Please design the sun of a small planetary drive, the same in all six joints of a powered suit: 240 a year. The ring has 78 teeth and stands still, the carrier is the output, and the reduction is 9.67 to 1.

Datum: the front ends of the planets' teeth, counting backward along the axis. Three planets of 34 teeth, module 0.5, 20°, are 8 mm wide and run 11 mm from the axis. A plate with a 9 mm hole follows from 8.2 to 10.7, and a grease shield with a 6.5 mm hole from 11 to 11.5.

The motor's aluminium hub starts at 12. You may use its inside as far as 21, but from 16 on its outside is only 10 mm, for a bearing. The hub must also fix the sun lengthwise.

Peak torque is 2.2 N·m, both ways. Grease is for life.

The ratio fixes 9 teeth (1 + 78/9). Standard wheels would run at 10.75 mm; a profile shift of half a module brings that to 11. It also prevents undercut, which needs a shift of (17 − 9)/17 = 0.47. With that shift the teeth would come almost to a point at 6 mm, so the tip is cut at 5.8, which leaves a land of about 0.2 mm.

Each planet presses with 2,200 / 2.3 / 3 = 320 N on a very small wheel, so it is 16MnCr5, case-hardened.

The teeth are hobbed over the full 21 mm. The last 9 mm are turned down to 5 mm and serve as the spline in the hub, so no key or second cutter is needed. The step at 12 mm seats on the hub's face, which stops the sun only backward; so the spline is also bonded into the hub with retaining compound, which keeps the sun from sliding forward. The smaller tip leaves 2.5 mm of hub wall under the bearing, and the spline presses on the aluminium with only about 20 MPa.

CAD program (CadQuery, mm):

```python
"""Sun gear."""

import math
import cadquery as cq

MODULE, PRESSURE_ANGLE, BACKLASH = 0.5, 20, 0.03
SUN_TEETH = 9
SUN_SHIFT = 0.5
SUN_TIP = 5.8
SPLINE_TIP = 5
PLANET_Z = 10.5
ROTOR_Z = 22.5
SPLINE_END = 31.5


def sin(angle):
    return math.sin(math.radians(angle))


def cos(angle):
    return math.cos(math.radians(angle))


def polar(r, angle):
    return r * cos(angle), r * sin(angle)


def gear_outline(teeth, root, tip, shift=0.0, thinned=BACKLASH):
    """Involute teeth between two diameters, the first one centred on +x."""
    alpha = math.radians(PRESSURE_ANGLE)
    base = MODULE * teeth / 2 * math.cos(alpha)

    def half(r):
        roll = math.acos(min(base / r, 1))
        return math.degrees((math.pi / 2 + 2 * shift * math.tan(alpha) - thinned / MODULE) / teeth + math.tan(alpha) - alpha - math.tan(roll) + roll)

    foot, top, pitch = root / 2, tip / 2, 360 / teeth
    middle = (foot + top) / 2
    outline = cq.Workplane("XY").moveTo(*polar(foot, -half(foot)))
    for centre in (k * pitch for k in range(teeth)):
        outline = (
            outline
            .threePointArc(polar(middle, centre - half(middle)), polar(top, centre - half(top)))
            .threePointArc(polar(top, centre), polar(top, centre + half(top)))
            .threePointArc(polar(middle, centre + half(middle)), polar(foot, centre + half(foot)))
            .threePointArc(polar(foot, centre + pitch / 2), polar(foot, centre + pitch - half(foot)))
        )
    return outline.close()


SUN_ROOT, SUN_L, SUN_SHOULDER = MODULE * (SUN_TEETH - 2.5 + 2 * SUN_SHIFT), SPLINE_END - PLANET_Z, ROTOR_Z - PLANET_Z


def make_sun_gear():
    """Its teeth, turned down, run on into the rotor hub as a spline; the step seats on the hub."""
    turned_off = (
        cq.Workplane("XY", origin=(0, 0, SUN_SHOULDER))
        .circle(SUN_TIP)
        .circle(SPLINE_TIP / 2)
        .extrude(SUN_L - SUN_SHOULDER)
    )
    return gear_outline(SUN_TEETH, SUN_ROOT, SUN_TIP, SUN_SHIFT).extrude(SUN_L).cut(turned_off)


result = make_sun_gear()
```
